This plate closes the underside of a walking robot's torso, carries its clockwork motor and keeps the legs in line. Positions are in mm from the torso's middle on the plate's upper face; y points rearward.

- Chest: faces run from a crease at (0, −25) toward (±23, −18.5). A tab 3 wide and 0.25 thick comes down each, 10.6 from the crease.
- Back: outer face at y = 18.5, with the same tabs at x = ±8.6.
- Motor: two upright plates 0.6 thick, inner faces at x = ±8.9, each with 3 mm tabs at y = −12 and 8.
- Legs: flat inner faces at x = ±13.3 slide fore and aft between y = −14.5 and 18. They need sideways guidance without jamming.
- Load: a forced key twists the motor about x with 0.5 N m while the body is held.
- Visible from outside, coloured, indoors.
- Quantity: 20,000 a year.

The twist decides the thickness. If the floor takes all of it, 500 N mm over tabs 20 mm apart and on two plates is 12.5 N a tab. I use 0.4 mm DC01 steel, printed flat, then pierced, trimmed and folded in a progressive die.

The plate's own edges guide the legs. It is 26.48 mm wide where they pass, which leaves 0.06 mm on each side. In front of the legs it widens to 28 mm to close more of the chest.

Three lips, 2.3 mm high, stand up outside the torso: one along the back and one on each side of the crease. They stiffen the plate and cover part of the lower edges of chest and back. Splitting the front lip at the crease keeps each fold straight. The slots for the chest's and back's tabs lie at the roots of the lips. Four more slots take the motor's tabs.

The part in build123d (millimetres):

```python
"""Floor. The floor carries the motor and guides the legs; its lips stand outside the chest and the back."""

import math
from build123d import *

tin = 0.25
stout = 0.4  # lacquered sheet of the floor
bend_r = 0.3  # inside radius of bends made in a die
tab_w = 3
slot_play = 0.12  # each side of a tab
torso_x, torso_y, prow_y = 23, 18.5, 25  # half width, half depth at the sides, depth to the chest's crease
chest_tab_at, back_tab_x = 10.6, 8.6  # tabs through the floor: from the crease, from the middle
floor_x, floor_lip_h, lip_gap = 14, 2.3, 0.9
guide_front = -16.5  # from here to the back, the floor's edges guide the legs
leg_x = 17.8
leg_w = 9
guide_play = 0.06  # each side of a leg, at the hip and at the floor; the thin side wall gives if they close
frame_t = 0.6
frame_x = 9.5
frame_tab_y = (-12, 8)
inner_x = frame_x - frame_t
plate_x = leg_x - leg_w / 2
UP, DOWN = Vector(0, 0, 1), Vector(0, 0, -1)
SIDES = (1, -1)


def edge_of(a, b):
    """The direction from a to b, and the normal on its left."""
    along = (Vector(b) - Vector(a)).normalized()
    return along, UP.cross(along)


def rounded(points, radii):
    """A polygon with a radius at each corner; 0 leaves it sharp."""
    radii = radii if isinstance(radii, (list, tuple)) else [radii] * len(points)
    with BuildSketch() as outline:
        Polygon(*points, align=None)
        for point, r in zip(points, radii):
            if r:
                fillet(outline.vertices().sort_by_distance(Vector(point))[0], r)
    face = outline.sketch.face()
    return face if face.normal_at().Z > 0 else -face


def root(at, onward, side):
    """Where a flange or tab leaves a sheet: the middle of the edge, on the face toward which it folds."""
    return Plane(at, x_dir=Vector(onward).cross(Vector(side)), z_dir=side)


def leaf(width, length, t, corner):
    """The flat end of a flange, along y, with its far corners rounded."""
    with BuildPart() as flat:
        with BuildSketch():
            add(rounded([(-width / 2, 0), (width / 2, 0), (width / 2, length), (-width / 2, length)], [0, 0, corner, corner]))
        extrude(amount=-t)
    return flat.part


def flange(place, width, length, t, angle=90, r=bend_r, corner=0.5, straight=0):
    """Sheet that runs straight on from a root, bends, and ends in a flat of that length."""
    hinge = Axis((0, straight, r), (1, 0, 0))
    with BuildPart() as bent:
        with BuildSketch(Plane.XZ.offset(-straight)) as section:
            Rectangle(width, t, align=(Align.CENTER, Align.MAX))
        revolve(axis=hinge, revolution_arc=angle)
        if straight:
            extrude(section.sketch, amount=straight, dir=(0, -1, 0))
        if length:
            add((Pos(0, straight, 0) * leaf(width, length, t, corner)).rotate(hinge, angle))
    return place.location * bent.part


def slot(place, t, width=tab_w, behind=slot_play, before=0, deep=2, play=slot_play):
    """The opening for the tab at that root; it may run further behind the tab, and start before the root."""
    with BuildPart() as opening:
        with Locations((0, -before, play)):
            Box(width + 2 * play, before + deep, play + t + behind, align=(Align.CENTER, Align.MIN, Align.MAX))
    return place.location * opening.part


chest_face = math.hypot(torso_x, prow_y - torso_y)


def on_chest(side, from_crease, inward, z):
    """A point of one half of the chest, so far inside its outer face, and that half's inward normal."""
    along, left = edge_of((0, -prow_y), (side * torso_x, -torso_y))
    return Vector(0, -prow_y, z) + along * from_crease + left * (side * inward), left * side


def chest_floor_tabs(z):
    return [root(at, DOWN, inward) for at, inward in (on_chest(s, chest_tab_at, tin, z) for s in SIDES)]


def back_floor_tabs(z):
    return [root((s * back_tab_x, torso_y - tin, z), DOWN, (0, -1, 0)) for s in SIDES]


def frame_floor_tabs(side):
    return [root((side * inner_x, y, 0), DOWN, (-side, 0, 0)) for y in frame_tab_y]


front_y = -prow_y + (prow_y - torso_y) * floor_x / torso_x
lip_l = floor_x * chest_face / torso_x - lip_gap - 0.4
guide_x = plate_x - guide_play
half = [(floor_x, front_y), (floor_x, guide_front - 1), (guide_x, guide_front), (guide_x, torso_y)]
with BuildPart() as floor:
    with BuildSketch():
        Polygon((0, -prow_y), *half, *[(-x, y) for x, y in half[::-1]], align=None)
    extrude(amount=stout, dir=DOWN)
    add(flange(root((0, torso_y, 0), (0, 1, 0), UP), 2 * guide_x, floor_lip_h - bend_r, stout, corner=1.1))
    for s in SIDES:
        at, inward = on_chest(s, lip_gap + lip_l / 2, 0, 0)
        add(flange(root(at, -inward, UP), lip_l, floor_lip_h - bend_r, stout, corner=1.1))
    add([slot(p, tin, behind=1, before=bend_r + 0.2) for p in chest_floor_tabs(0) + back_floor_tabs(0)], mode=Mode.SUBTRACT)
    add([slot(p, frame_t, before=1) for s in SIDES for p in frame_floor_tabs(s)], mode=Mode.SUBTRACT)

result = floor.part
```
